The gas nozzle of a robot's welding torch must stay electrically dead although it surrounds the live contact tip. This part carries the nozzle and insulates it. Datum: the front end of the torch neck; lengths in mm, positive forward.

- Neck: copper, live, 15 diameter, behind the datum, with a 0.5 chamfer at its end. Its insulating sleeve, 18 outside, stops at −8.
- Tip holder: copper, live, screwed into the neck. It has a 13 collar from 0 to 3 and an M12 × 1 male thread from 5 to 13.
- Nozzle holder: brass, 21 outside, with an M18 × 1 female thread from 2 to 12.3. Its rear face stands at 2, with 0.4 chamfers at the bore's mouth and at the rim.
- No live metal may lie bare between sleeve and nozzle holder.
- Design for 200 °C, spatter, and knocks on the nozzle.
- 2,000 a year.

Heat and insulation together rule out most plastics; PPS with 40 % glass stands both and is stiff enough to hold a thread. The bush is turned from rod, because 2,000 a year would hardly repay a mould that has to unscrew from two threads.

Inside, an M12 × 1 thread grips the tip holder over 7 mm. A step at the datum stops against the end of the neck. The step's edge stays sharp: a 0.3 mm chamfer on it, facing the neck's own, would leave a ring of contact only 0.1 mm wide, which a knock on the nozzle would crush. The sharp edge widens the ring to 0.4 mm; even so, the bush must go on hand-tight. A 13.2 mm recess clears the tip holder's collar.

Outside, an M18 × 1 thread from 4 to 12 mm takes the nozzle holder, which seats against a 21 mm shoulder at 2 mm. A 16.4 mm relief lets the thread run out before the shoulder. The shoulder is as wide as the holder, because a 19.5 mm one would be too small: its chamfer would end its face at 18.9 mm and the holder's face begins at 18.8 mm, so they would touch on a ring only 0.05 mm wide, which a knock on the nozzle would crush. At 21 mm the ring is 0.7 mm wide.

Behind the shoulder a skirt with a 15.2 mm bore reaches back over the neck to −8 mm, where it meets the sleeve. Its wall is 2.9 mm, and no copper is left showing.

The model, in OpenSCAD:

```openscad
// Nozzle bush.

$fn = 96;

eps = 0.01;
LEAD = 0.5;  // lead-in chamfer of seats and spigots
NECK_D = 15;

// rows of [diameter, from, to]
// its skirt meets the neck's sleeve, so that nothing live lies bare
outside = [[21, -8, 2], [16.4, 2, 4], [18, 4, 12]];
inside = [[13.2, -8, 3.3], [12, 3.3, 12]];
bush_lead = 0.3;

neck_seat_d = NECK_D + 0.2;
neck_seat_high = 8;

function reversed(points) = [for (i = [len(points) - 1 : -1 : 0]) points[i]];

// The profile of a shaft or bore from [diameter, from, to] rows, with its proud corners chamfered.
function stepped(steps, bore = false, lead = LEAD) =
    let (sign = bore ? -1 : 1)
    [for (k = [0 : len(steps) - 1], inward = [1, -1])
        let (
            d = steps[k][0],
            level = inward > 0 ? steps[k][1] : steps[k][2],
            other = k - inward,
            rise = other >= 0 && other < len(steps) ? sign * (d - steps[other][0]) / 2 : d,
            face_end = [d / 2 - sign * lead, level],
            side_end = [d / 2, level + inward * lead]
        )
        each rise <= 1.5 * lead ? [[d / 2, level]]
            : inward > 0 ? [face_end, side_end]
            : [side_end, face_end]
    ];

// A turned body along z from rows of [diameter, from, to].
module sleeve(outside, inside, lead = LEAD) {
    rotate_extrude()
        polygon(concat(stepped(outside, lead = lead), reversed(stepped(inside, true, lead))));
}

// A machined round recess, open toward -z, with its floor at z = 0 and a lead-in at its mouth.
module seat(d, high) {
    r = d / 2;
    rotate_extrude()
        polygon([
            [0, 0],
            [r, 0],
            [r, -high + LEAD],
            [r + LEAD, -high],
            [r + LEAD, -high - eps],
            [0, -high - eps]
        ]);
}

difference() {
    sleeve(outside, inside, bush_lead);
    // bored after the recess, so that the step against the neck's end keeps a sharp edge
    seat(neck_seat_d, neck_seat_high);
}
```
